Between the gearhead and the fingers of a prosthetic hand runs one intermediate shaft: a wheel drives it, and its pinion drives the fingers' toothed sector.

- Z = 0 is the inner face of one frame plate; the other's is at Z 27.
- Bushes of 3 mm bore and 3 mm length lie in both plates, outward from those faces.
- Sector: module 0.7, 76 teeth, shift −0.4, 20°, at 30.1 mm centre distance, Z 7.06 to 11.82. It may wander 0.5 mm either way.
- Wheel: hub end at Z 18.5, 5 mm bore up to Z 23.6; above that, to 26.6, a 4.6 mm D hole with its flat 1.75 mm from the axis. It must not shift along the shaft.
- Ratio to the sector: 7.6:1.
- Torque 1.05 N·m in a full grip, 2.2 when forced.
- 1,000 a year.

A ratio of 7.6 gives ten teeth, and the centre distance sets their shift at +0.4. With so small a pinion the teeth are cut into the shaft itself. They run from Z 6.5 to 12.4, so the sector stays in mesh wherever it wanders.

The shaft is 5.6 mm thick, just under the root circle of 5.81 mm, so the hob runs out freely. When forced, the sector pushes with about 669 N. The nearer journal takes 425 N of it, 1.6 mm from its shoulder, and sees 264 N/mm². Case-hardened 16MnCr5 bears that and gives the teeth a hard face.

The 5.6 mm part ends at Z 18.5 as the wheel's shoulder. A ground seat of 5.02 mm takes the hub as a light press, and above it a 4.5 mm length with a flat keys the wheel, so the press need not carry the torque alone. Journals of 2.97 mm are turned at both ends and ground after hardening.

The model, in CadQuery:

```python
"""Pinion shaft. Z = 0 is here the lower end of the teeth, which is Z 6.5 in the brief."""

import math
import cadquery as cq

RUN = 0.03
LIGHT_PRESS = 0.02
SHEET_PLAY = 0.2
LEAD_IN = 0.3
PINION = (0.7, 10, 0.4)
BACKLASH = 0.04


def polar(radius, angle):
    return radius * math.cos(math.radians(angle)), radius * math.sin(math.radians(angle))


SIDE_Z = 20.5
FAR_FACE = -6.5
SMALL_BUSH_L = 3
JOURNAL_D = 3
JOURNAL_END = 23.2
WHEEL_Z = 17.1
PINION_SHAFT_D, PINION_Z, PINION_W = 5.6, 0, 5.9
WHEEL_HUB_Z = 12
WHEEL_BORE = 5
WHEEL_KEY_D, WHEEL_FLAT = 4.5, 1.7  # above the hub, where the shaft is little bent, a flat keys the wheel


def toothed(gear, backlash=BACKLASH, addendum=1, dedendum=1.25):
    """The outline of a 20 degree involute gear with a tooth on +X."""
    module, count, shift = gear
    pressure = math.radians(20)
    base, root, tip = module * count / 2 * math.cos(pressure), module * (count / 2 - dedendum + shift), module * (count / 2 + addendum + shift)
    involute = lambda angle: math.tan(angle) - angle
    thickness = module * (math.pi / 2 + 2 * shift * math.tan(pressure)) - backlash
    half = lambda r: math.degrees(thickness / (module * count) + involute(pressure) - involute(math.acos(min(base / r, 1))))
    foot = max(base, root)
    middle = (foot + tip) / 2
    outline = cq.Workplane("XY").moveTo(*polar(root, -half(foot)))
    for tooth in (k * 360 / count for k in range(count)):
        if foot > root:
            outline = outline.lineTo(*polar(foot, tooth - half(foot)))
        outline = (
            outline.threePointArc(polar(middle, tooth - half(middle)), polar(tip, tooth - half(tip)))
            .threePointArc(polar(tip, tooth), polar(tip, tooth + half(tip)))
            .threePointArc(polar(middle, tooth + half(middle)), polar(foot, tooth + half(foot)))
        )
        if foot > root:
            outline = outline.lineTo(*polar(root, tooth + half(foot)))
        outline = outline.threePointArc(polar(root, tooth + 180 / count), polar(root, tooth + 360 / count - half(foot)))
    return outline.close()


def half_section(*corners):
    """The half section of a round piece from its corners (diameter, z), to revolve about Z."""
    return cq.Workplane("XZ").polyline([(d / 2, z) for d, z in corners]).close()


def pinion_shaft_blank():
    journal, seat, tail, low, high = JOURNAL_D - RUN, WHEEL_BORE + LIGHT_PRESS, FAR_FACE - SMALL_BUSH_L + 0.2, FAR_FACE + SHEET_PLAY, SIDE_Z - SHEET_PLAY
    return half_section(
        (0, tail), (journal - 2 * LEAD_IN, tail), (journal, tail + LEAD_IN), (journal, low), (PINION_SHAFT_D, low), (PINION_SHAFT_D, WHEEL_HUB_Z), (seat, WHEEL_HUB_Z),
        (seat, WHEEL_Z - 2 * LEAD_IN), (WHEEL_KEY_D, WHEEL_Z - LEAD_IN), (WHEEL_KEY_D, high - LEAD_IN), (WHEEL_KEY_D - LEAD_IN, high), (journal, high),
        (journal, JOURNAL_END - LEAD_IN), (journal - 2 * LEAD_IN, JOURNAL_END), (0, JOURNAL_END),
    ).revolve(360, (0, 0), (0, 1))


teeth = toothed(PINION).extrude(PINION_W).translate((0, 0, PINION_Z))
flat = (
    cq.Workplane("XY")
    .box(WHEEL_BORE, WHEEL_BORE, JOURNAL_END, centered=(True, True, False))
    .translate((WHEEL_FLAT + WHEEL_BORE / 2, 0, WHEEL_Z - LEAD_IN))
)  # keys the wheel

result = pinion_shaft_blank().union(teeth).cut(flat)
```
